Fixed back of a manipulator's valve box; a hinged cover closes it. Origin at its middle, x/y in mm, y up.

- Hung by M6 screws: ±62/50, ±62/-107.
- Valves take two M5 screws each, at plus and minus an offset from their middles. Offset 19/12: 0/90, -75/118, -20/10, 2/135, 0/-36, 34/10. Offset 39/8: -60/-84, 80/-70. Offset 16/16: 85/5. Offset 14/6: 10/-76. Offset 12/29: 50/118.
- Valves fill x -105 to 125, y -98 to 153; tubes rise 103.
- M6 lock pillar: -116/56.
- Right side, 78 off the back: 4.2 tapping screws for hinges, y ±100.
- Left side, 38 off: M20 conduits at y 0 and -36, M5 clips at ±148.
- Underside, 70 off: M16 glands at x -5, -40, -90.
- Opening the cover must disturb no tube.
- Spare M4 holes wanted. Contents 1.6 kg; 60 a year.

If no tube may move with the cover, every valve and every entry has to be in this part. That makes it a deep tray and not a plate: 270 x 328 mm, with sides 104 high, just above the highest tube. The valves keep at least 8 mm from the sides.

I fold it from 1.5 mm DC01, laser-cut flat with all the holes for its back and sides. At 60 a year that needs no tooling, and a changed valve layout costs only a new cutting file. The contents are light, and the four folded sides stiffen the sheet.

The corners stay open, so each side is one simple bend and nothing needs welding. The hinge holes are 3.2 mm pilots for tapping screws; the others are clearance holes. Nine spare holes of 4.5 mm are spread over the back, some of them behind valves of this layout. It is painted after folding.

The part in build123d (millimetres):

```python
"""Valve panel. It carries every valve and every tube's entry, so that the cover opens freely."""

from build123d import *

CLEAR = {4: 4.5, 5: 5.5, 6: 6.6, 8: 9, 10: 11, 12: 13.5, 14: 15.5, 16: 16.5, 20: 21}  # ISO 273 medium up to 14; 16 and 20 are closer, for glands and conduits
PILOT = 3.2  # for a 4.2 tapping screw
BOX_STRAPS = (-444, -601)
BOX_SCREWS = 124
SHEET = 1.5
SHEET_BEND = 1.5
LID_LIP = 18
LID_LAP = 12
VALVE_BOX, VALVE_BOX_Z, BOX_PILLAR = (270, 328, 104), -494, (-116, 56)
HINGES = (-100, 100)
HINGE_SCREWS = (14, 32)
BOX_ELBOWS, BOX_CLIPS, BOX_SIDE_Z, BOX_GLANDS, BOX_GLAND_Z = (0, -36), (148, -148), 38, (-40, -90, -5), 70
BOX_SPARES = [(-59, 101), (-53, 76), (-89, 85), (99, 74), (75, 0), (98, -76), (-56, -74), (-92, -82), (-63, -49)]
CLIP_STUD = 5
TALL, SPOOL, LOGIC, REGULATOR, SHUTTLE, RESERVOIR = (44, 36, 57), (90, 28, 34), (50, 36, 32), (44, 44, 37), (40, 24, 20), (36, 70, 60)
BALANCE = (REGULATOR, 45, {"in": (16, -16, 4), "out": (0, -22, 4)})
THRESHOLD = (LOGIC, 0, {"in": (4, 10, 4), "out": (-6, -6, 4), "lift": (14, -8, 4)})
CABINET_VALVES = {
    "manifold": ((62, 66), TALL, 0, {"in": (0, 18, 12), "relay": (0, -18, 12), "tool": (-12, 8, 6), "empty": (14, -9, 4), "loaded": (2, -4, 4)}),
    "relay": ((62, -22), (70, 70, 57), 22, {"in": (0, 35, 12), "out": (0, -35, 12), "pilot": (-27, 22, 4)}),
    "blocker": ((62, -104), (52, 44, 57), 0, {"in": (0, 22, 12), "lower": (14, -12, 10), "upper": (16, 3, 10), "pilot": (-2, 14, 4), "bleed": (-18, 14, 4)}),
    "empty": ((-40, 95), *BALANCE), "loaded": ((10, 95), *BALANCE),
    "selector": ((-42, 10), (60, 30, 32), 0, {"empty": (-8, 15, 4), "loaded": (14, 15, 4), "out": (19, -10, 4), "set": (6, -4, 4), "reset": (-8, -4, 4), "upper": (-20, 8, 4), "lower": (25, 0, 4)}),
    "lock-up": ((7, 25), (30, 36, 32), 0, {"mains": (-2, 5, 4), "in": (-9, 12, 6), "out": (6, -10, 6)}),
    "lowering": ((-5, -52), LOGIC, 0, {"hold": (6, 10, 4), "blocker": (18, 0, 4), "bleed": (14, -11, 4), "release": (-4, -8, 4), "onward": (-16, 10, 4)}),
    "upper": ((-60, -34), *THRESHOLD), "lower": ((-60, -76), *THRESHOLD),
    "brakes": ((-62, -120), LOGIC, 0, {"in": (-14, 8, 4), "slew": (2, -6, 6), "elbow": (14, -2, 6), "hold": (0, 10, 4)}),
}
BOX_VALVES = {
    "manifold": ((0, 90), LOGIC, 0, {"in": (-12, 4, 6), "regulator": (16, 0, 4), "buttons": (12, -10, 4), "tilt": (0, -6, 6), "reservoir": (4, 10, 4), "memory": (-10, -10, 4)}),
    "regulator": ((85, 5), REGULATOR, 45, {"in": (-16, 16, 4), "out": (16, -16, 4)}),
    "load": ((-75, 118), LOGIC, 0, {"in": (10, -6, 4), "out": (-8, -2, 4), "latch": (4, 10, 4)}),
    "clamp": ((-60, -84), SPOOL, 0, {"in": (20, 6, 4), "shut": (-6, -6, 4), "open": (-4, 6, 4), "reset": (8, 6, 4), "grip": (32, -7, 4), "permit": (30, 3, 4)}),
    "buttons": ((80, -70), SPOOL, 0, {"far post": (30, -2, 10), "near post": (14, -2, 10), "in": (-22, -9, 4), "grip": (-30, -6, 4), "release": (-34, 6, 4), "brakes": (-23, 6, 4), "live": (-12, 6, 4), "run": (-12, -6, 4)}),
    "timer": ((-20, 10), LOGIC, 0, {"in": (-10, 4, 4), "out": (8, -6, 4), "clear": (4, 8, 4)}),
    "stop": ((2, 135), LOGIC, 0, {"in": (-12, 4, 6), "out": (0, 8, 6), "tap": (8, -8, 4), "pilot": (18, 0, 4)}),
    "memory": ((0, -36), LOGIC, 0, {"in": (0, 10, 4), "hands": (16, 0, 4), "out": (0, -8, 4), "set": (-10, 8, 4), "reset": (-18, 0, 4)}),
    "shuttle": ((10, -76), SHUTTLE, 0, {"open": (6, -6, 4), "jaw": (4, 3, 4), "out": (-12, 6, 4)}),
    "reservoir": ((50, 118), RESERVOIR, 0, {"in": (0, 10, 4), "out": (6, -16, 4)}),
    "brake": ((34, 10), LOGIC, 0, {"in": (3, 9, 4), "pilot": (14, -6, 4), "arm": (-14, 10, 4), "swivel": (-10, 0, 4)}),
}
BOTTOM, TOP = (Align.CENTER, Align.CENTER, Align.MIN), (Align.CENTER, Align.CENTER, Align.MAX)
X, Y, Z = Vector(1, 0, 0), Vector(0, 1, 0), Vector(0, 0, 1)


def aim(x, y, z, way=Z, along=None):
    """A place whose z points that way, and whose x runs along."""
    return Location(Plane((x, y, z), x_dir=along or (Y if abs(way.X) > 0.5 else X), z_dir=way))


def outline(*points):
    """A flat outline; a third number rounds that corner."""
    with BuildSketch() as s:
        Polygon(*[p[:2] for p in points], align=None)
        for x, y, *r in points:
            if r:
                fillet(s.vertices().sort_by_distance((x, y, 0))[0], r[0])
    return s.sketch


def through(points, d):
    """Holes along z, right through."""
    with Locations(*points):
        Hole(d / 2)


def drilled(places, d, depth):
    with Locations(*places):
        Cylinder(d / 2, depth, align=TOP, mode=Mode.SUBTRACT)


def angle_section(x0, x1, high, t, r):
    """A sheet that lies from x0 to x1 and is bent up there; drawn in x and z, at y = 0."""
    return Plane.XZ * outline((x0, 0), (x1, 0, r + t), (x1, high), (x1 - t, high), (x1 - t, t, r), (x0, t))


def valve_screws(size, at):
    return [(at[0] + s * (size[0] / 2 - 6), at[1] + s * (size[1] / 2 - 6)) for s in (-1, 1)]


CABINET_VALVE_SCREWS, BOX_VALVE_SCREWS = [[s for at, size, *_ in valves.values() for s in valve_screws(size, at)] for valves in (CABINET_VALVES, BOX_VALVES)]


def tray(w, h, deep):
    r = SHEET + SHEET_BEND
    with BuildPart() as p:
        Box(w - 2 * r, h - 2 * r, SHEET, align=BOTTOM)
        for turn, (out, along) in zip((0, 90, 180, 270), [(w, h), (h, w)] * 2):
            extrude(Rot(0, 0, turn) * angle_section(out / 2 - r - 5, out / 2, deep, SHEET, SHEET_BEND), along / 2 - r - 0.5, both=True)
    return p.part


def door_z(box):
    return box[2] + LID_LIP - LID_LAP


def hinge_holes(box):
    drilled([aim(box[0] / 2, y, door_z(box) - HINGE_SCREWS[1], X) for y in HINGES], PILOT, SHEET)


BOX_STRAP_HOLES = [(x, z - VALVE_BOX_Z) for x in (-BOX_SCREWS / 2, BOX_SCREWS / 2) for z in BOX_STRAPS]

w, h, _ = VALVE_BOX
with BuildPart() as p:
    add(tray(*VALVE_BOX))
    through([*BOX_STRAP_HOLES, BOX_PILLAR], CLEAR[6])
    through(BOX_VALVE_SCREWS, CLEAR[5])
    through(BOX_SPARES, CLEAR[4])
    hinge_holes(VALVE_BOX)
    drilled([aim(-w / 2, y, BOX_SIDE_Z, -X) for y in BOX_ELBOWS], CLEAR[20], SHEET)
    drilled([aim(-w / 2, y, BOX_SIDE_Z, -X) for y in BOX_CLIPS], CLEAR[CLIP_STUD], SHEET)
    drilled([aim(x, -h / 2, BOX_GLAND_Z, -Y) for x in BOX_GLANDS], CLEAR[16], SHEET)

result = p.part
```
